Each blade of a drone's folding propeller swings on one such pin, held between two hub plates. Heights are from the lower plate's underside; mm.

- Lower plate: aluminium, 0 to 4, bored 8.
- Blade: glass-filled nylon, 5.4 to 13.4, bored 8.2; it turns by hand about 90° each way.
- Upper plate: 14 to 17, bored 6; the pin also has to hold it down, removably, so that blades can be changed.
- Under the lower plate only 1 mm is free above the motor's bell.
- At full speed, 6,500 rpm, the blade pulls sideways with 2.1 kN at height 9.4.
- Rain and spray liquid, no grease.
- 16,000 a year.

With 2.1 kN of pull the pin must be held in both plates. As a beam on two supports 13.5 mm apart it bends by at most 2,060 × 7.4 × 6.1 / 13.5 = 6.9 N m, or 144 MPa at 8 mm diameter.

It is turned from 303 stainless bar, which cuts freely and needs no coating.

The body is 8.04 mm, a press fit in the lower plate and free in the blade. Under the plate a flange 9.6 mm across and only 0.7 mm thick stops it from being drawn up and stays clear of the bell. At height 14 a shoulder carries the upper plate, and a 5.94 mm pilot enters it. Here 1.13 kN shears 15 mm² around the thread: 75 MPa.

The pilot ends 0.2 mm below the plate's top, so an M4 screw in its end clamps the plate and not the pin.

The model, in OpenSCAD:

```openscad
// Blade pin. Pressed through the hub's base and piloted in its cover, it carries the blade's pull in double shear; the screw only holds the cover down.

$fn = 96;

BLADE_T = 8;
PIVOT_D = 8;
PIVOT_PILOT = 6;
PIVOT_HEAD = [9.6, 0.7]; // diameter, thickness
WASHER_T = 0.6;
WAVE_GAP = 0.8;
HUB_BASE_T = 4;
HUB_COVER_T = 3;
HUB_GAP = BLADE_T + 2 * WASHER_T + WAVE_GAP;

TAP_D = 4;
TAP_PITCH = 0.7;
TAP_DEPTH = 8;

PIVOT_SHOULDER = HUB_BASE_T + HUB_GAP;
PIVOT_TOP = PIVOT_SHOULDER + HUB_COVER_T - 0.2;
PIVOT_OUTSIDE = [
    [PIVOT_PILOT / 2 - 0.33, PIVOT_TOP],
    [PIVOT_PILOT / 2 - 0.03, PIVOT_TOP - 0.3],
    [PIVOT_PILOT / 2 - 0.03, PIVOT_SHOULDER],
    [PIVOT_D / 2 - 0.2, PIVOT_SHOULDER],
    [PIVOT_D / 2 + 0.02, PIVOT_SHOULDER - 0.4],
    [PIVOT_D / 2 + 0.02, 0],
    [PIVOT_HEAD[0] / 2, 0],
    [PIVOT_HEAD[0] / 2, -PIVOT_HEAD[1]]
];

eps = 0.5;

// Tap drill right through, opened to the thread's diameter at the top.
module pivot_hole() {
    translate([0, 0, -PIVOT_HEAD[1] - eps])
        cylinder(d = TAP_D - TAP_PITCH, h = PIVOT_TOP + PIVOT_HEAD[1] + 2 * eps);
    translate([0, 0, PIVOT_TOP - TAP_DEPTH])
        cylinder(d = TAP_D, h = TAP_DEPTH + eps);
}

module pin() {
    difference() {
        rotate_extrude()
            polygon(concat([[0, PIVOT_TOP]], PIVOT_OUTSIDE, [[0, -PIVOT_HEAD[1]]]));
        pivot_hole();
    }
}

pin();
```
